The rear wheels of a ride-on cleaning robot roll freely; they neither drive nor brake. Your part is the tread.

It sits on a turned aluminium rim, a plain cylinder of 246 mm diameter and 68 mm width. The axle must stand 145 mm above the floor. With full tanks and a driver, one wheel carries about 2 kN, at 1.1 m/s. The machine often turns about the middle of its axle, so the tread also twists on the floor.

Floors are smooth, light in colour, and wet with detergent, sometimes greasy. The tread must leave no marks and must not creep on the rim. Quantity: 600 a year.

Rim and axle height leave 22 mm for the tread, and I fill it with solid rubber, which can't go flat. Grey NBR stands up to grease and detergent and has no black filler to mark the floor. It is pressed and cured on the primed rim in a two-part mould, so it is bonded over the whole cylinder. A side force of 1 kN comes in where the tread meets the floor, so I count only the bond above that patch: over about 40 × 40 mm the shear is 0.6 MPa, and rubber cured on primed metal holds several MPa.

The tread is crowned. It falls at 5° from the middle to each side, with a 150 mm radius blending the two slopes, and its edges are rounded to 9 mm. The wheel therefore turns mostly on its middle, and the edges scrub less when the machine pivots. The sides are flush with the rim, 68 mm apart.

The part in CadQuery (millimetres):

```python
"""Rear tyre."""

import math
import cadquery as cq


def cos(degrees):
    return math.cos(math.radians(degrees))


def tan(degrees):
    return math.tan(math.radians(degrees))


WHEEL_R = 145
WHEEL_W = 68
RIM_R = 123

tread = WHEEL_R
width = WHEEL_W

crown, slope = 150, 5
peak = tread + crown / cos(slope) - crown
shoulder = peak - width / 2 * tan(slope)

profile = (
    cq.Sketch()
    .polygon(
        [
            (RIM_R, 0),
            (shoulder, 0),
            (peak, width / 2),
            (shoulder, width),
            (RIM_R, width),
            (RIM_R, 0),
        ]
    )
    .vertices("not (<X or >X)")
    .fillet(9)
    .reset()
    .vertices(">X")
    .fillet(crown)
)

result = cq.Workplane("XZ").placeSketch(profile).revolve(360, (0, 0, 0), (0, 1, 0))
```
